The pump bay of our vacuum centrifuge needs a sheet over its front step, top and upper rear; side plates with inner faces at x = ±163.5 close the ends. Datum: rotor axis, z = 0 on the chassis, rear +y, mm.

The housing's top is at z = 164 and ends at y = 158.8. Two posts at (±110,170), top z = 162.5, take M3 screws. A 2 mm foam strip lies at z = 161, y 159 to 165. The rear panel's outer face is y = 363.5, its top edge z = 250, with M3 threads at x = ±110, z = 241. The fan inside reaches z = 231; stay below 262.

The acrylic lid hinges at y = 145, z = 181, its shut top face 12 mm higher, and leans on the cover with 14 N, 105 to 110° open. Expect spills. 2,000 a year.

One folded sheet can form step, front, top and rear lip, so no seam lies across the top where spills land. I take 1.5 mm DC01 steel, laser-cut and bent. It is uncoated steel because the side plates are welded on; powder coating of 70 µm follows.

The front face stands at y = 178 and the top at z = 260. The edge between them has an outside radius of 15 mm, and the lid comes to rest on it at 107°, past upright. The acrylic then leans on a round edge and not on a sharp fold.

The lower flange lies on the posts, flush with the housing's top and 0.5 mm behind its edge. There it squeezes the foam from 2 to 1.5 mm, or 25%.

At the rear, a lip hangs 26 mm down outside the rear panel and overlaps it by 16 mm, so liquid running off the top stays outside.

CAD program (build123d, mm):

```python
"""Pump cover. Here z = 0 lies 38 mm below the brief's datum on the chassis; x and y are the same."""

from math import radians, tan
from build123d import *

half_width = 165
belt_z = 38
top_z = 202
side_draft = 0.6
housing_rear = 160.5
body_rear = 365
seam_gap = 0.5
cover_t, cover_front, cover_z, cover_r, cover_rear_r, cover_lip = 1.5, 178, 298, 15, 8, 26
cover_screws = [(-110, 170), (110, 170)]
lip_screws = (-110, 110)
lip_screw_z = 279
CUT = Mode.SUBTRACT
lean = tan(radians(side_draft))
cover_seam = housing_rear + seam_gap - (top_z - belt_z) * lean


def rod(at, way, d, length):
    return Solid.make_cylinder(d / 2, length, Plane(at, z_dir=way))


def bent(points, t, radii=None):
    """The section of a bent sheet along its middle line; the inside radius is one thickness unless given."""
    with BuildSketch() as s:
        with BuildLine():
            FilletPolyline(*points, radius=[r + t / 2 for r in radii or [t] * (len(points) - 2)])
        trace(line_width=t)
    return s.sketch


mid = cover_t / 2
way = [(cover_seam, top_z - mid), (cover_front + mid, top_z - mid), (cover_front + mid, cover_z - mid), (body_rear - mid, cover_z - mid), (body_rear - mid, cover_z - cover_lip)]
with BuildPart() as p:
    with BuildSketch(Plane.YZ):
        add(bent(way, cover_t, [cover_t, cover_r - cover_t, cover_rear_r - cover_t]))
    extrude(amount=half_width - cover_t, both=True)
    add([rod((x, body_rear, lip_screw_z), (0, -1, 0), 3.4, cover_t) for x in lip_screws] + [rod((*at, top_z), (0, 0, -1), 3.6, cover_t) for at in cover_screws], mode=CUT)

result = p.part
```
